A toy quadcopter of up to 140 g lands on two skids, one on each side of a camera under its belly. Design one that serves left and right, turned half round. Datum: the floor below the craft's centre, x to the side, y along the craft.
- Belly: flat at z 30.
- Holes in the belly: 2.8 mm wide and 3.5 mm deep at x 33.6, y ±29.
- Screw bosses for 1.4 x 6 mm screws: x 27.6, y ±23, flush with the belly.
- Camera: reaches out to x 13 and down to z 8.1, and should stay off the ground.
- Landing: a fall of 1 m onto grass, 1.4 J, at worst on one skid.
- The craft must not tip over on uneven grass.
- 200,000 a year.

A landing skid should give and come back, so this is a PP loop and not a stiff strut. An oval rod, 5.4 x 4.4 mm, leaves the belly at two feet, splays outward and runs along the ground. Its middle rises slightly, so the craft stands near the loop's corners, wider than the feet, and doesn't rock on a tuft.

Each foot is a 2.4 mm pad with a 2.5 mm peg and one screw. The peg shares the sideways push, which would otherwise load the screw alone. A gusset 3 mm wide and 3.4 mm deep runs under the pad from the leg toward the screw's head, because the leg's bending would break the thin pad first.

The shape is the same front and rear, so one mould makes both sides. The parting face follows the rod's widest lines and needs no slides. Whether the camera stays clear in a full 1 m fall must be tested.

The model, in FreeCAD:

```python
"""Skid. The left skid, standing on z = 0; turned half round it is the right one."""

import math
import FreeCAD as App
import Part
from FreeCAD import Vector

SEAM = 44  # above the floor
SHUT = 3
LEAD_IN = 0.3
BELLY = 14
CLEAR_D = 1.7
HEAD_ROOM_D = 3.1
SKID_W, SKID_T = 5.4, 4.4  # an oval rod
SKID_LINE = [(33.6, 29, 29.2), (34.2, 32.3, 19), (35.2, 35.4, 9.4), (37.9, 37.7, 3.6), (41.8, 37.4, 2.3), (45.4, 34.2, 2.3), (48, 26, 2.3), (45.8, 14, 2.9), (43.4, 0, 4)]
SKID_PEG, SKID_SCREW, SKID_PAD_T = SKID_LINE[0][:2], (27.6, 23), 2.4
SKID_PEG_D = 2.5
GUSSET_W, GUSSET_H = 3, 3.4  # under each foot, which it makes stronger than the leg


def slope(degrees):
    return math.tan(math.radians(degrees))


def peg(d, tip, root):
    """A plain peg with a lead-in at its tip."""
    shank = Part.makeCylinder(d / 2, tip - root - LEAD_IN, Vector(0, 0, root))
    return shank.fuse(Part.makeCone(d / 2, d / 2 - LEAD_IN, LEAD_IN, Vector(0, 0, tip - LEAD_IN)))


def bore(d, mouth, end, lead=LEAD_IN):
    """The room of a plain hole with a lead-in at its mouth."""
    hole = Part.makeCylinder(d / 2, end - mouth - lead, Vector(0, 0, mouth + lead))
    return hole.fuse(Part.makeCone(d / 2 + lead, d / 2, lead, Vector(0, 0, mouth)))


def prism(corners, sweep):
    """A polygon, drawn out along sweep."""
    return Part.Face(Part.makePolygon(corners + corners[:1])).extrude(sweep)


def skid_sections(count):
    """Planes square to the skid's centre line, each with its X level."""
    curve = Part.BSplineCurve()
    curve.interpolate([Vector(*p) for p in SKID_LINE + [(x, -y, z) for x, y, z in SKID_LINE[-2::-1]]])
    line = curve.toShape()
    planes = []
    for k in range(count + 1):
        u = line.getParameterByLength(line.Length * (k / count))
        z_dir = line.tangentAt(u)
        x_dir = z_dir.cross(Vector(0, 0, 1)).normalize()
        planes.append((line.valueAt(u), x_dir, z_dir.cross(x_dir)))
    return planes


def skid_oval(origin, x_dir, y_dir):
    """The rod's outline, closed at its underside."""
    ellipse = Part.Ellipse(origin + x_dir * (SKID_W / 2), origin + y_dir * (SKID_T / 2), origin)
    return Part.Wire([Part.ArcOfEllipse(ellipse, math.radians(90), math.radians(450)).toShape()])


def skid_pad():
    """A foot's slab, from the leg along X to the screw."""
    reach, r = math.dist(SKID_PEG, SKID_SCREW), (SKID_T + 0.2) / 2
    outline = [
        Part.LineSegment(Vector(0, -r, 0), Vector(reach, -r, 0)),
        Part.Arc(Vector(reach, -r, 0), Vector(reach + r, 0, 0), Vector(reach, r, 0)),
        Part.LineSegment(Vector(reach, r, 0), Vector(0, r, 0)),
        Part.Arc(Vector(0, r, 0), Vector(-r, 0, 0), Vector(0, -r, 0)),
    ]
    return Part.Face(Part.Wire([e.toShape() for e in outline])).extrude(Vector(0, 0, SKID_PAD_T))


def skid_gusset():
    """Under a foot, from the leg along X to the screw's head."""
    run = math.dist(SKID_PEG, SKID_SCREW) - HEAD_ROOM_D / 2 - 0.3
    web = prism([Vector(0, -GUSSET_W, 0), Vector(run, -GUSSET_W, 0), Vector(0, -GUSSET_W, -GUSSET_H)], Vector(0, 2 * GUSSET_W, 0))
    half, tip = GUSSET_W / 2, -GUSSET_H - 1
    less = abs(tip) * slope(SHUT)
    wedge = prism([Vector(-1, y, z) for y, z in [(-half, 0), (half, 0), (half - less, tip), (less - half, tip)]], Vector(run + 2, 0, 0))
    return web.common(wedge)


belly = SEAM - BELLY
skid = Part.makeLoft([skid_oval(*plane) for plane in skid_sections(60)], True, False, False, 8)
for s in (-1, 1):
    leg = Vector(SKID_PEG[0], s * SKID_PEG[1], 0)
    screw = Vector(SKID_SCREW[0], s * SKID_SCREW[1], 0)
    along = screw - leg
    turn = App.Rotation(Vector(0, 0, 1), math.degrees(math.atan2(along.y, along.x)))
    foot = App.Placement(leg + Vector(0, 0, belly - SKID_PAD_T), turn).toMatrix()
    skid = skid.fuse(skid_pad().transformed(foot)).removeSplitter()
    skid = skid.fuse(skid_gusset().transformed(foot)).removeSplitter()
    skid = skid.fuse(peg(SKID_PEG_D, belly + 3, belly).translated(leg))
    skid = skid.cut(bore(CLEAR_D, belly - SKID_PAD_T, belly, 0.1).translated(screw)).removeSplitter()

result = skid
Part.show(result)
```
